A pneumatic piston, 31.5 mm across with a 0.5 mm edge chamfer, needs a quiet last stop at each end of its 32 mm bore, 2 mm before the end face of the cap's spigot. Behind that face the spigot has a barb of 29.2 mm, 0.9 mm long, then a neck of 28.4 mm, 1.1 mm long, then a 31.92 mm shoulder. A 1.6 mm air hole opens in the face 12.2 mm from the axis and must stay free. The stop takes up to 830 N and about 0.1 J per stroke, and must let air reach the whole piston when it starts back. 20,000 a year.

TPU absorbs the last knock and stretches enough to snap on, so the bumper needs no screw or glue. It is injection-moulded. The bead stretches from 28.4 to 29.2 mm, under 3%, both to leave its core and to pass the barb.

The pad is a ring 2 mm thick, 31.6 mm outside and 27.2 mm inside. Its inner edge at 13.6 mm radius clears the air hole, which reaches 13.0 mm. Between its rounded edges and the notches the piston meets about 97 mm², where 830 N gives about 9 MPa.

A 2 mm skirt reaches back over the barb, with its bead in the neck. Once in the bore the skirt has only 0.2 mm round it, too little for the 0.4 mm bead to climb out.

Four notches, 2 mm wide and 0.6 mm deep, cross the pad's face. Air gets through them to the piston's rim, so the piston starts back on its full area.

CAD program (build123d, mm):

```python
"""Bumper. A pad on the spigot's face (z = 0), with a skirt whose bead snaps behind the barb; the barrel's bore then keeps the skirt shut."""

from build123d import *

BORE = 32
STROKE = 100
BODY_L = 94 + STROKE
EDGE = 0.3
LEAD_IN = 0.5
CAP_L = 25
SPIGOT_FIT_L = 6
SPIGOT_L = 8
BARB_D, NECK_D, NECK_W = 29.2, 28.4, 1.1  # the bumper snaps over these
BARREL_L = BODY_L - 2 * CAP_L
PISTON_L = 24
BUMPER_D, BUMPER_BORE = BORE - 0.4, 27.2
VENTS, VENT_W, VENT_DEPTH = 4, 2, 0.6  # air reaches the whole piston as it lies on the bumper
BUMPER_T = (BARREL_L - STROKE - PISTON_L) / 2 - SPIGOT_L


def half_section(points):
    """A face of (radius, z) corners, to be revolved about z."""
    with BuildSketch(Plane.XZ) as section:
        with BuildLine():
            Polyline(*points, close=True)
        make_face()
    return section.sketch


def ring_section(inner_d, outer_d, z, length):
    """The half section of a plain ring or groove."""
    return half_section([(inner_d / 2, z), (outer_d / 2, z), (outer_d / 2, z + length), (inner_d / 2, z + length)])


def circles(builder, d, z):
    """The round edges of that diameter at that height."""
    rounds = builder.edges().filter_by(GeomType.CIRCLE)
    return [e for e in rounds if abs(e.radius - d / 2) < 1e-4 and abs(e.arc_center.Z - z) < 1e-4]


skirt, bead = SPIGOT_L - SPIGOT_FIT_L, (BARB_D - NECK_D) / 2
catch = skirt - NECK_W
room = [(0, 0), (BARB_D / 2, 0), (BARB_D / 2, catch), (NECK_D / 2, catch + bead), (0, catch + bead)]
with BuildPart() as bumper:
    revolve(ring_section(BUMPER_BORE, BUMPER_D, 0, -BUMPER_T), Axis.Z)
    revolve(ring_section(NECK_D, BUMPER_D, 0, skirt), Axis.Z)
    revolve(half_section(room), Axis.Z, mode=Mode.SUBTRACT)
    chamfer(circles(bumper, NECK_D, skirt), EDGE)
    fillet(bumper.edges().group_by(Axis.Z)[0], LEAD_IN)
    with Locations((0, 0, -BUMPER_T)), PolarLocations((BUMPER_D + BUMPER_BORE) / 4, VENTS, 180 / VENTS):
        Box(BUMPER_D - BUMPER_BORE, VENT_W, 2 * VENT_DEPTH, mode=Mode.SUBTRACT)

result = bumper.part
```
